A drone's battery drops into its bay from above and must lock by itself. A gloved thumb frees it.

- Datum: a 4 mm pivot pin, level and athwart the aircraft, between two ears 46.5 mm apart.
- The battery's back stands 9 mm ahead of the pin. From it a ledge 51 mm wide reaches to 4 mm behind the pin. The ledge's top is 23 mm above the pin.
- The frame's flat top lies 7.5 mm below the pin, and ends 20 mm behind it. Below that edge the frame's back is free for the thumb.
- A coil spring, 7 mm across, stands 12 mm behind the pin and pushes up. Its upper end is to sit 2.5 mm above the pin.
- The battery may pull upward with 100 N in a rough landing.
- Rain, dust and crop chemicals; 3,000 a year.

Hook, stop, spring seat and thumb paddle can all share one outline, so the catch is a slice of an aluminium extrusion, 46 mm wide. A simple die replaces a casting mould. Only the spring's seat is milled and the pin's 4.4 mm bore drilled: to extrude so small a closed hole would take a hollow die with a frail core.

The hook closes 24.2 mm above the pin, which leaves 1.2 mm of play over the ledge. It bears on the ledge only behind the pin, so a battery that pulls upward turns the hook further shut. Above it a slope lets the falling battery push the hook back.

A toe ahead of the pin lands on the frame's top and stops the catch in its closed place. Behind the pin, a bridge leads over the spring to a 4 mm paddle that hangs 45 mm below the pin. Pressing the paddle forward by 15° moves the hook back 24.2 × sin 15° = 6.3 mm, more than the 4 mm overlap.

The model, in build123d:

```python
"""Battery catch."""

import math
from build123d import *

SHEET = 2.5
BEAM_TOP = 320
LEDGE_Z = 348
CATCH_W = 46
CATCH_PIVOT = (-260, 325)
CATCH_BORE = 4.4
CATCH_PLAY = 1.2
SPRING_Y = -272
SPRING_Z = 307.5
SPRING_D = 7
SPRING_L = 20
COLLAR_TOP = BEAM_TOP - SHEET
HIGH = (Align.CENTER, Align.CENTER, Align.MAX)


def outline(corners, inset=0):
    """A face through anticlockwise corners (x, y) or (x, y, radius), drawn in by inset."""
    points, spans = [Vector(c[0], c[1]) for c in corners], []
    for k, corner in enumerate(corners):
        before, after = (points[k] - points[k - 1]).normalized(), (points[(k + 1) % len(points)] - points[k]).normalized()
        turn = math.atan2(before.cross(after).Z, before.dot(after))
        inward = Vector(-before.Y - after.Y, before.X + after.X).normalized()
        point = points[k] + inward * (inset / math.cos(turn / 2))
        if len(corner) < 3:
            spans.append([point])
            continue
        radius = max(corner[2] - math.copysign(1, turn) * inset, 0.2)
        reach, rise = radius * math.tan(abs(turn) / 2), math.copysign(radius, turn) * (1 / math.cos(turn / 2) - 1)
        spans.append([point - before * reach, point + inward * rise, point + after * reach])
    edges = []
    for span, following in zip(spans, spans[1:] + spans[:1]):
        edges += [Edge.make_three_point_arc(*span)] if len(span) > 1 else []
        edges.append(Edge.make_line(span[-1], following[0]))
    return Face(Wire(edges))


def catch_profile():
    """About the pivot: toe, hook with its lead-in, bridge over the spring, and the thumb paddle."""
    hook, toe = LEDGE_Z - CATCH_PIVOT[1] + CATCH_PLAY, COLLAR_TOP - CATCH_PIVOT[1]
    return [(-5, -5, 3), (2, -5, 1), (3.5, toe, 0.5), (6.5, toe, 0.5), (5, 5, 3), (-4.5, 7, 2), (-4.5, hook, 0.4), (0, hook, 0.4), (0, hook + 1.5, 0.5), (-6, hook + 11, 1),
            (-8.5, hook + 11, 1), (-8.5, 5, 2), (-39.2, 5, 9), (-39.2, -45, 1.5), (-35.2, -45, 1.5), (-35.2, 0, 5), (-5, 0, 1)]


with BuildPart() as catch:
    with BuildSketch(Plane.YZ):
        add(outline(catch_profile()))
        Circle(CATCH_BORE / 2, mode=Mode.SUBTRACT)
    extrude(amount=CATCH_W / 2, both=True)
    with Locations((0, SPRING_Y - CATCH_PIVOT[0], SPRING_Z + SPRING_L - CATCH_PIVOT[1])):
        Cylinder(SPRING_D / 2 + 0.5, 4, align=HIGH, mode=Mode.SUBTRACT)

result = catch.part
```
